- In the space above an incubator's chamber, this part separates the blower's suction side from the air space that it feeds.
- Datum: the liner's ceiling and the inner face of its front frame.
- It stands across the liner, front to back: 666 mm. The back wall meets the ceiling in a bend of 1 mm inner radius.
- The side duct's top lies 142 mm below the ceiling. The duct is slid in later and must not be obstructed.
- The blower housing's mouth butts against it: 198 mm wide inside, from 380 to 578 mm behind the front frame, and 67 mm high from the ceiling down.
- All fixed neighbours are 1 mm stainless 304.
- Pressure across it: 200 Pa at most. Warm, saturated air.
- Quantity: 400 a year.

At 200 Pa the sheet's 0.08 m² carries about 16 N, so strength doesn't set the thickness. I match the neighbours with 1 mm of 304, which welds to them without burning through one side first.

It is a flat laser-cut strip, 666 × 142 mm. The opening is a notch from the top edge, 198 × 67 mm, flush with the inside of the blower's mouth so that no lip stands in the stream. The ceiling closes its fourth side. One top corner has a 1 mm radius to fit the liner's bend.

The lower edge stops level with the duct's top. The duct can then slide in beneath it, at the price of a narrow leak along the duct's rounded corner.

The part in CadQuery (millimetres):

```python
"""Baffle, placed from the middle of the cabinet's front face, at the floor: y runs to the back, z up.
The inner face of the liner's front frame is at y = 20, the liner's ceiling at z = 1869."""

import cadquery as cq

LINER_T = 1
LINER_Y = (20, 687)
LINER_Z = (125, 1870)
BACK_WALL, CEILING = LINER_Y[1] - LINER_T, LINER_Z[1] - LINER_T
ROOM_X, ROOM_Z = 393.5, (201, 1725)  # 787 x 1524 clear
DUCT_X = ROOM_X + LINER_T
SCROLL_R = 100
SCROLL_Y = 499
SCROLL_Z = 1802


def about(size, middle=0):
    return middle - size / 2, middle + size / 2


def strip(across, high):
    return (
        cq.Workplane("YZ", origin=(DUCT_X, 0, 0))
        .moveTo(across[0], high[0])
        .rect(across[1] - across[0], high[1] - high[0], centered=False)
        .extrude(LINER_T)
    )


result = (
    strip((LINER_Y[0], BACK_WALL), (ROOM_Z[1] + 2 * LINER_T, CEILING))
    .edges("|X and >Y and >Z")
    .fillet(LINER_T)
    .cut(strip(about(2 * (SCROLL_R - LINER_T), SCROLL_Y), (SCROLL_Z, CEILING)))
)
```
